We need a watertight cup that sets a magnetic switch into the wall of an underwater hull, with a pull plug above it. Heights are from the hull's flat seat, 67 mm across. An M36 × 1.5 thread runs through the wall there, and a recess 45.4 mm across and 1.5 mm deep takes a 40 × 2 mm O-ring. The hull's skin is 5 mm above the seat's centre, and only the plug may rise higher; inside, 60 mm below the seat is free. The switch has a 1/2-20 UNF stem 14 mm long and a head 14 mm high, tightened with a 19 mm socket. The plug is 28.8 mm across, rests on that head and is held by its own O-ring; its body is 10 mm long, and its lanyard eye is 15.5 mm up and must lie above the seat. Sea water at 6 MPa fills the cup. Twelve a year.

Sea fills this cup while the hull round it is dry, so its wall works like a pipe under inside pressure. The pocket is 29 mm across, which takes both plug and socket, and the body is 34 mm outside. At 6 MPa that 2.5 mm wall sees 6 × (17² + 14.5²)/(17² − 14.5²) = 38 MPa, low for 6061-T6.

The pocket's floor is 28 mm down. The switch head ends at 14 mm, the plug's body at 4 mm, and the lanyard eye comes 1.5 mm above the seat. A 13 mm base gives the stem its thread.

A 66 mm flange, 4 mm thick, keeps within the 5 mm allowed; the sea presses it onto its seat. A 40 mm step backs the O-ring against that pressure. Two 4 mm holes outside the O-ring take a pin spanner. The cup is turned in two chuckings and anodised.

CAD program (FreeCAD, mm):

```python
"""Port cup."""

import FreeCAD as App
import Part
from FreeCAD import Vector

DOWN = Vector(0, 0, -1)
SIDES = (-1, 1)
STEM_D = 12.7
CUP_D, CUP_FLANGE, CUP_THREAD, CUP_POCKET_D, CUP_FLOOR, CUP_BASE = 66, 4, 36, 29, -28, 13  # M36 x 1.5; the sea seats it; the pocket takes a 19 mm socket
CUP_THREAD_SPAN = (-3.6, -15)
CUP_STEP = (20, -1.4)


def cup_outline(floor):
    bottom = floor - CUP_BASE
    return [(0, bottom), (16.5, bottom), (17, bottom + 0.5), (17, -16), (CUP_THREAD / 2, CUP_THREAD_SPAN[1]),
            (CUP_THREAD / 2, CUP_THREAD_SPAN[0]), (17, CUP_THREAD_SPAN[0]), (17, CUP_STEP[1]), CUP_STEP, (CUP_STEP[0], 0), (CUP_D / 2, 0), (CUP_D / 2, 2),
            (CUP_D / 2 - 2, CUP_FLANGE), (24, CUP_FLANGE), (CUP_POCKET_D / 2 + 1, 1), (CUP_POCKET_D / 2, -1), (CUP_POCKET_D / 2, floor), (0, floor)]


def cup_bores(floor):
    return [Part.makeCylinder(STEM_D / 2, CUP_BASE, Vector(0, 0, floor), DOWN),
            *[Part.makeCylinder(4 / 2, CUP_FLANGE, Vector(0, s * 27.5, CUP_FLANGE), DOWN) for s in SIDES]]  # for a pin spanner, outside the O-ring


def turn_z(points):
    loop = [Vector(x, 0, z) for x, z in [*points, points[0]]]
    face = Part.Face(Part.makePolygon(loop))
    return face.revolve(Vector(0, 0, 0), Vector(0, 0, 1), 360)


floor = CUP_FLOOR

cup = turn_z(cup_outline(floor))
for bore in cup_bores(floor):
    cup = cup.cut(bore)

result = cup
Part.show(result)
```
